Please close the front of a small robot's pelvis. The opening is in a box 88.6 wide and 38.5 high. Datum: on the box's underside, midway between its sides and 21 behind its front edge; x left, y back, z up, in mm. The box's front edge is at y -21.

Between two servos the box has a bay 37 wide, with a floor 2 thick. That floor has 2.6 holes at x ±15.2, y -16, for 2.2 x 6.5 tapping screws from below. Beside the bay, two posts 20.6 wide at x ±31.2 stand forward to y -25 between z 8 and 20. Servo leads pass above them, to y -24.5.

It carries nothing but has to survive a knock when the robot falls on its face. Trainees remove it to reach the leads. Twenty a year will do.

A shallow tray is enough, since nothing hangs on it. The posts reach y -25, so the inside of the face lies at y -25.3 and the outside at y -27. The rim is 1.6 mm thick and stands on the box's front edge, which takes a frontal knock.

Two lugs, 6 mm wide and 7 mm high, reach back into the bay and rest on its floor. They have 0.3 mm to the bay's sides and so locate the cover sideways. The screws from below cut into 1.9 mm pilots in the lugs, so no screw shows in front and two screws free the cover.

It is ABS, filament-printed with the face on the bed and the lugs upright. The front edges are rounded by 2 mm.

The model, in FreeCAD:

```python
"""Pelvis cover."""

import math

import FreeCAD as App
import Part
from FreeCAD import Vector

CASE_L = 40.4
CASE_W = 20
SHAFT_IN = 10.1
EARS_L = 53.6
CASE_MID = SHAFT_IN - CASE_L / 2
GAP = 0.3
LEAD_IN = 0.4
SMALL_PILOT = 1.9
POCKET_W = CASE_W + 2 * GAP
EAR_ROOM = EARS_L + 2 * GAP
LINK_H = 34
LINK_SLANT = 8
LINK_AHEAD = 8
LINK_OFFSET = LINK_H * math.tan(math.radians(LINK_SLANT))
ROLL_X = 36
PELVIS_W = 88.6
PELVIS_H = 38.5
PELVIS_FACE = -27
PELVIS_SEAM = -21
PELVIS_EDGE = 2
PELVIS_WALL = 2.4
PELVIS_FLOOR = 2
YAW_X = ROLL_X - LINK_OFFSET
YAW_Y = -LINK_AHEAD
BAY_W = 2 * (YAW_X - POCKET_W / 2 - PELVIS_WALL)
LUG_Y, LUG_END, LUG_W, LUG_H = -16, -11.5, 6, 7  # lugs of the pelvis cover
LUG_X = (BAY_W - LUG_W) / 2 - GAP
COVER_T = 1.6


def block(xs, ys, zs):
    """A box between two values of each coordinate."""
    size = [v[1] - v[0] for v in (xs, ys, zs)]
    return Part.makeBox(*size, Vector(xs[0], ys[0], zs[0]))


def both(size, middle=0):
    return middle - size / 2, middle + size / 2


def bore(at, way, d, deep):
    """A hole with a lead-in, that opens toward way."""
    hole = Part.makeCylinder(d / 2, deep, at, -way)
    return hole.fuse(Part.makeCone(d / 2 + LEAD_IN, d / 2, LEAD_IN, at, -way))


inside = YAW_Y - CASE_MID - EAR_ROOM / 2 - GAP
cover = block(both(PELVIS_W), (PELVIS_FACE, PELVIS_SEAM), (0, PELVIS_H))
face_edges = [e for e in cover.Edges if abs(e.CenterOfMass.y - PELVIS_FACE) < 1e-3]
cover = cover.makeFillet(PELVIS_EDGE, face_edges)
cover = cover.cut(block(both(PELVIS_W - 2 * COVER_T), (inside, PELVIS_SEAM), (COVER_T, PELVIS_H - COVER_T)))
for s in (-1, 1):  # the lugs locate the cover in the bay
    cover = cover.fuse(block(both(LUG_W, s * LUG_X), (inside, LUG_END), (PELVIS_FLOOR, PELVIS_FLOOR + LUG_H)))
cover = cover.removeSplitter()
lug_edges = [e for e in cover.Edges if abs(e.CenterOfMass.y - LUG_END) < 1e-3]
cover = cover.makeChamfer(LEAD_IN, lug_edges)
for s in (-1, 1):
    cover = cover.cut(bore(Vector(s * LUG_X, LUG_Y, PELVIS_FLOOR), Vector(0, 0, -1), SMALL_PILOT, LUG_H))

result = cover
Part.show(result)
```
